- Job: keep a plastic slide bearing in its pocket in a vacuum flange, and stop it from turning with the rod that runs through it.
- Datum: the flat flange floor round the pocket, and the rod's axis. The pocket is 20 mm across.
- The bearing is 19.9 across, and its rim lies 0.1 below the floor. On it stands a boss 0.5 high, also 19.9 across, with two flats 17.4 apart that face the two screws.
- Screws: M3 button heads, 5.7 across, 12.5 either side of the axis.
- Gas must pass through openings in the bearing that reach 6.25 from the axis.
- Room: within 37 across, the gasket's bore.
- Load: up to 50 N if the rod is pulled against the bearing during service; otherwise light sliding drag.
- Ultra-high vacuum, baked at 200 °C. Yearly need: 300.

A flat plate does both jobs, so I laser-cut it from 0.61 mm 316L sheet and tumble it. It needs no bends and no tooling.

The window is a 20.4 mm circle cut off by two straight sides 18 mm apart. The round part clears the boss. The straight sides stand 0.3 mm from its flats and key the bearing. They also reach over its rim by up to 0.95 mm. The two overlaps add up to about 11 mm², so 50 N presses on the plastic with 4.6 MPa.

Outside, a 24 mm hub runs by straight tangents into two ears 6.5 mm across, which carry the 5.7 mm screw heads. The holes are 3.4 mm. The plate is 31.5 mm long over its ears, inside the gasket's bore, and the open window leaves the gas path free.

The part in FreeCAD (millimetres):

```python
"""Retainer."""

from math import asin, cos, sin

import FreeCAD as App
import Part
from FreeCAD import Vector

M3 = 3
CLEAR = {M3: 3.4}
RETAINER_D, RETAINER_T, WINDOW_D, RETAINER_GAP, EAR_D, EAR_SPAN = 24, 0.61, 20.4, 18, 6.5, 25
EAR_SLOPE = asin((RETAINER_D - EAR_D) / EAR_SPAN)
EAR_PLACES = [Vector(0, EAR_SPAN / 2, 0), Vector(0, -EAR_SPAN / 2, 0)]

# half of the outline: hub, flank, ear, flank
hub_x, hub_y = RETAINER_D / 2 * cos(EAR_SLOPE), RETAINER_D / 2 * sin(EAR_SLOPE)
ear_x, ear_y = EAR_D / 2 * cos(EAR_SLOPE), EAR_SPAN / 2 + EAR_D / 2 * sin(EAR_SLOPE)
hub = Part.Arc(Vector(hub_x, -hub_y, 0), Vector(RETAINER_D / 2, 0, 0), Vector(hub_x, hub_y, 0))
ear = Part.Arc(Vector(ear_x, ear_y, 0), Vector(0, (EAR_SPAN + EAR_D) / 2, 0), Vector(-ear_x, ear_y, 0))
half = [
    hub.toShape(),
    Part.LineSegment(Vector(hub_x, hub_y, 0), Vector(ear_x, ear_y, 0)).toShape(),
    ear.toShape(),
    Part.LineSegment(Vector(-ear_x, ear_y, 0), Vector(-hub_x, hub_y, 0)).toShape(),
]
other_half = [e.rotated(Vector(0, 0, 0), Vector(0, 0, 1), 180) for e in half]
retainer = Part.Face(Part.Wire(half + other_half)).extrude(Vector(0, 0, RETAINER_T))

for place in EAR_PLACES:
    retainer = retainer.cut(Part.makeCylinder(CLEAR[M3] / 2, RETAINER_T, place))

# the window's two straight sides overlap the bearing
window = Part.makeCylinder(WINDOW_D / 2, RETAINER_T).common(
    Part.makeBox(RETAINER_D, RETAINER_GAP, RETAINER_T, Vector(-RETAINER_D / 2, -RETAINER_GAP / 2, 0))
)
retainer = retainer.cut(window).removeSplitter()

result = retainer
Part.show(result)
```
